- Closes a service opening in a hollow steel column. A counterweight runs up and down behind it.
- Opening: 160 wide, 200 high, corners of 30; its centre is the datum.
- Column wall: 8 thick, with a flat 268 wide. It has M5 threads at x ±90, z ±80.
- The counterweight's guides slide on the inside of this wall, so nothing may stick through.
- No load but its own weight and a knock. It keeps out hands and dust.
- A fitter opens it to reach the chain ends. 30 a year.

This is a guard with no structural job, so it is a flat plate, laser cut from 3 mm S235 and painted.

It measures 200 × 240 and laps the opening by 20 mm all round. That covers the edge and leaves room for the screws, 10 mm from the plate's sides. Corners of 10 spare the fitter's hands. At 1.1 kg he can hold it with one hand while he turns the screws.

The thickness also settles the screw. An M5 × 10 passes through 3 mm of cover and goes 7 mm into the 8 mm wall, so its tip stays clear of the sliding guides. The 5.5 holes allow for the position of the four threads.

The part in FreeCAD (millimetres):

```python
"""Hatch cover, drawn lying flat: y here is the brief's z, and the face on z = 0 goes against the column."""

import FreeCAD as App
import Part
from FreeCAD import Vector

CLEAR = {3: 3.4, 4: 4.5, 5: 5.5, 6: 6.6, 8: 9, 10: 11, 12: 13.5, 16: 17.5, 20: 22}


def grid(xs, ys):
    return [(x, y) for x in xs for y in ys]


def pair(half, middle=0):
    return [middle - half, middle + half]


HATCH_W = 160
HATCH_H = 200
HATCH_LAP = 20
HATCH_T = 3
HATCH_SCREWS = grid(pair(90), pair(80))


def holes(diameter, spots):
    """Round holes through the cover."""
    return [Part.makeCylinder(diameter / 2, HATCH_T + 2, Vector(x, y, -1)) for x, y in spots]


width = HATCH_W + 2 * HATCH_LAP
height = HATCH_H + 2 * HATCH_LAP
cover = Part.makeBox(width, height, HATCH_T, Vector(-width / 2, -height / 2, 0))
corners = [
    e for e in cover.Edges
    if abs(e.Vertexes[0].X - e.Vertexes[1].X) < 1e-6 and abs(e.Vertexes[0].Y - e.Vertexes[1].Y) < 1e-6
]
cover = cover.makeFillet(10, corners)
cover = cover.cut(holes(CLEAR[5], HATCH_SCREWS))

result = cover
Part.show(result)
```
